This housing joins the upper arm of a drilling robot to its elbow drive. Its axes cross at the datum: Z for the drive, X for the arm.

- Drive: seats at z = −124 on twelve M5 on a 132 mm circle; its Ø121 body reaches in to z = −23.
- Lid: Ø194, on a rim at z = 127, with a Ø185.7 spigot 7 mm deep.
- Circuit board and lid: carried on four M4 points, diagonally at radius 52, z = 118.9.
- Arm end: a Ø172 bore from x = 135 to a face at x = 142.5; on a 160 mm circle, M6 at 0, ±16, 90, 164, 180, 196 and 270° from −Z towards +Y, and a 5 mm dowel at 30°.
- Opposite the arm, a 104 × 160 mm opening for a snap-in vent that grips a 4 mm wall.
- Earth: two ring terminals under one M4 screw, on bare metal at radius 76, 45° from +X towards +Y, z = 112.4.
- Joint's zero: a notch at +X in the rim at the drive, 4 mm wide and 2.5 mm deep, takes a 4 mm pin together with one in the forearm's housing.
- The drive's peak torque is 484 N m.
- Indoors, with chips and dust.
- 100 a year; light, as it hangs 1 m out.

Two crossing barrels with an opening on each end and a window at the back suit a hollow casting. I sand cast it in A356 on one core and mill only the three ends, the lugs and the holes.

The barrel is Ø194 with 4 mm walls, which the vent's hooks need. The branch is 1 mm smaller in diameter, so the 18 mm outside blend runs all the way round. Inside, the core follows that blend with a 17 mm radius; otherwise the crotch would be a thick lump that freezes after the wall. Stress there is estimated at 36 MPa under 484 N m, still to be tested.

Metal stays thick only where screws bite: an 11 mm ring at the drive, and a spigot Ø171.9 outside and Ø140 inside at the arm. The spigot ends at x = 142.5, which leaves a 2 mm seam at the rim. Four lugs reach in from the wall to carry board and lid.

The part in CadQuery (millimetres):

```python
"""Elbow housing."""

import math
import cadquery as cq

SEAM = 2  # gap between two housings, closed by a felt ring
WIDE_PLAY = 0.12
LEAD_IN = 0.5
PIN_TIGHT = -0.02
MARK, MARK_DEPTH = 4, 2.5  # mastering notch on each side of a joint's seam

# the drive in the barrel's front
DRIVE_PCD, DRIVE_COUNT, DRIVE_M = 132, 12, 5
DRIVE_BODY, DRIVE_SLEEVE, SEAT_RING = 115, 3, 11
PILOT = DRIVE_BODY + 2 * DRIVE_SLEEVE

DOWEL = 5
DOWEL_TIGHT = DOWEL + PIN_TIGHT
COLLAR_BACK = -19.5
COLLAR_WEB = 12
LINK_PILOT, LINK_PCD, LINK_SCREW_ANGLE, LINK_DOWEL_ANGLE = 172, 160, 16, 30  # a 30 mm driver stands on each screw, beside the arm
SPIGOT = SEAM - COLLAR_BACK - COLLAR_WEB
SMALL_R, BLEND = 97, 18
SMALL_WALL, STOCK = 4, 2.5
INNER_BLEND = 17  # of the core, where a branch with a spigot leaves its barrel
BRANCH_STEP = 0.5  # a branch is this much thinner than its barrel, so that the blend runs all round
LUG_R, LUG, LUG_BOSS, LUG_STEP = 52, 10, 12, 5  # carry the boards and the cover
EARTH_R, EARTH_LUG, EARTH_SEAT = 76, 45, 15  # a housing's own earth screw
STANDOFF = 15
SPREADER_T = 5
BOARD_T = 1.6
STOREY = SPREADER_T + BOARD_T + STANDOFF
COVER_WEB = 3
CAP_RECESS = 1.5
COVER_SPIGOT = 7.5
COVER_LEAD_IN = 1
COVER_HEIGHT = 18
VENT_LENGTH, VENT_WIDTH, VENT_CORNER = 168, 112, 32
VENT_RIM = 4

FRONT, REAR, BRANCH = 124, 127, 133
INNER = SMALL_R - SMALL_WALL
SEAT = -FRONT
LUG_TOP = REAR + COVER_HEIGHT - CAP_RECESS - COVER_WEB - STOREY
BAR = min(LUG_TOP - LUG_STEP, REAR - COVER_SPIGOT - 1)  # the lugs' arms stay under the cover's pilot
SPOT_FACE = 1.5
SPIGOT_BORE, SPIGOT_ROOT = 140, 8
SEAT_WEB = 6


def polar(radius, angle):
    return radius * math.cos(math.radians(angle)), radius * math.sin(math.radians(angle))


def turned(corners):
    """A round piece about Z, from half its section as (radius, z)."""
    return cq.Workplane("XZ").polyline(corners).close().revolve(360, (0, 0, 0), (0, 1, 0))


def level(z):
    return cq.Workplane("XY", origin=(0, 0, z))


def link_screws():
    """Three towards each end of the barrel, and one on each side between them."""
    return [polar(LINK_PCD / 2, side + lean) for side in (0, 180) for lean in (-LINK_SCREW_ANGLE, 0, LINK_SCREW_ANGLE, 90)]


def crotch(edge):
    return edge.geomType() not in ("CIRCLE", "LINE")


def tee_outside():
    """The housing's skin, with stock on its three ends."""
    barrel = level(-FRONT - STOCK).circle(SMALL_R).extrude(FRONT + REAR + 2 * STOCK).rotate((0, 0, 0), (0, 0, 1), 180)
    branch = cq.Workplane("YZ").circle(SMALL_R - BRANCH_STEP).extrude(BRANCH + STOCK)
    spigot = cq.Workplane("YZ", origin=(BRANCH, 0, 0)).circle(LINK_PILOT / 2 + STOCK).extrude(SPIGOT + STOCK)
    return barrel.union(branch).edges().filter(crotch).fillet(BLEND).union(spigot)


def tee_room(past=STOCK + 1):
    """The room inside a housing as it is cast, running out past each opening"""
    bore, side = PILOT / 2 - STOCK, INNER - BRANCH_STEP - 0.5
    root, mouth = BRANCH - SPIGOT_ROOT, BRANCH + past + SPIGOT
    pad, web = DRIVE_PCD / 2 + DRIVE_M + 2, SEAT + SEAT_WEB  # thinner outside the ring of screws

    branch = (
        cq.Workplane("XY")
        .lineTo(0, side)
        .lineTo(root - 3, side)
        .tangentArcPoint((root, side - 3), relative=False)
        .lineTo(root, SPIGOT_BORE / 2)
        .lineTo(mouth, SPIGOT_BORE / 2)
        .lineTo(mouth, 0)
        .close()
        .revolve(360, (0, 0, 0), (1, 0, 0))
    )
    barrel = (
        cq.Workplane("XZ")
        .moveTo(0, -FRONT - past)
        .lineTo(bore, -FRONT - past)
        .lineTo(bore, SEAT + SEAT_RING)
        .lineTo(pad, SEAT + SEAT_RING)
        .lineTo(pad + 8, web)
        .lineTo(INNER - 3, web)
        .tangentArcPoint((INNER, web + 3), relative=False)
        .lineTo(INNER, REAR - 9)
        .lineTo(INNER - STOCK, REAR - 6)
        .lineTo(INNER - STOCK, REAR + past)
        .lineTo(0, REAR + past)
        .close()
        .revolve(360, (0, 0, 0), (0, 1, 0))
        .rotate((0, 0, 0), (0, 0, 1), 180)
    )
    # the core follows the blend, so that the crotch freezes with the wall
    room = branch.union(barrel).edges().filter(crotch).fillet(INNER_BLEND)

    # what stands into the room
    arms = level(BAR - LUG).polarArray((SMALL_R + LUG_R) / 2, 45, 360, 4).rect(SMALL_R - LUG_R, LUG).extrude(LUG)
    bosses = level(BAR - LUG).polarArray(LUG_R, 45, 360, 4).circle(LUG_BOSS / 2).extrude(LUG_TOP - BAR + LUG + STOCK)

    window = (
        cq.Workplane("YZ", origin=(-SMALL_R / 2, 0, 0))
        .rect(VENT_WIDTH - 2 * VENT_RIM, VENT_LENGTH - 2 * VENT_RIM)
        .extrude(-(SMALL_R / 2 + past))
        .edges("|X")
        .fillet(VENT_CORNER - VENT_RIM)
    )
    return room.cut(arms.union(bosses)).union(window)


out = SMALL_R + 1
tee = tee_outside().cut(tee_room())

# front: seat and pilot of the drive
tee = tee.cut(turned([
    (0, SEAT + SEAT_RING + 0.5), (PILOT / 2, SEAT + SEAT_RING + 0.5), (PILOT / 2, SEAT + LEAD_IN), (PILOT / 2 + LEAD_IN, SEAT),
    (out, SEAT), (out, SEAT - 5), (0, SEAT - 5),
]))
tee = tee.cut(level(SEAT).polarArray(DRIVE_PCD / 2, 0, 360, DRIVE_COUNT).circle(DRIVE_M / 2).extrude(SEAT_RING + 0.5))

# rear: the cover's pilot, and the lugs
tee = tee.cut(level(LUG_TOP).circle(LUG_R + LUG_BOSS).extrude(REAR + 5 - LUG_TOP))
tee = tee.cut(turned([
    (INNER - 5, REAR - COVER_SPIGOT), (INNER, REAR - COVER_SPIGOT), (INNER, REAR - COVER_LEAD_IN), (INNER + COVER_LEAD_IN, REAR),
    (out, REAR), (out, REAR + 5), (INNER - 5, REAR + 5),
]))
tee = tee.cut(level(LUG_TOP).polarArray(LUG_R, 45, 360, 4).circle(4 / 2).extrude(-(LUG_TOP - BAR + LUG + 1)))
earth = level(BAR - SPOT_FACE).pushPoints([polar(EARTH_R, EARTH_LUG)])
tee = tee.cut(earth.circle(EARTH_SEAT / 2).extrude(SPOT_FACE + 1))  # left bare
tee = tee.cut(earth.circle(4 / 2).extrude(-LUG))

# branch
end = BRANCH + SPIGOT
spigot_r = LINK_PILOT / 2 - WIDE_PLAY / 2
tee = tee.cut(
    cq.Workplane("XY")
    .polyline([
        (end, 0), (end, spigot_r - LEAD_IN), (end - LEAD_IN, spigot_r), (BRANCH, spigot_r),
        (BRANCH, out), (end + 5, out), (end + 5, 0),
    ])
    .close()
    .revolve(360, (0, 0, 0), (1, 0, 0))
)
branch_face = cq.Plane(origin=(end, 0, 0), xDir=(0, 0, -1), normal=(1, 0, 0))  # looks out of the branch; its X points to the barrel's front
depth = SPIGOT + SPIGOT_ROOT + 0.5
tee = tee.cut(cq.Workplane(branch_face).pushPoints(link_screws()).circle(6 / 2).extrude(-depth))
tee = tee.cut(cq.Workplane(branch_face).pushPoints([polar(LINK_PCD / 2, LINK_DOWEL_ANGLE)]).circle(DOWEL_TIGHT / 2).extrude(-depth))

# a 4 mm pin lies in the notches on both sides of a seam when the joint is at its mastering angle
notch = cq.Workplane("XY", origin=(SMALL_R - MARK_DEPTH + MARK, 0, -FRONT)).slot2D(2 * MARK, MARK).extrude(MARK)
tee = tee.cut(notch)

result = tee
```
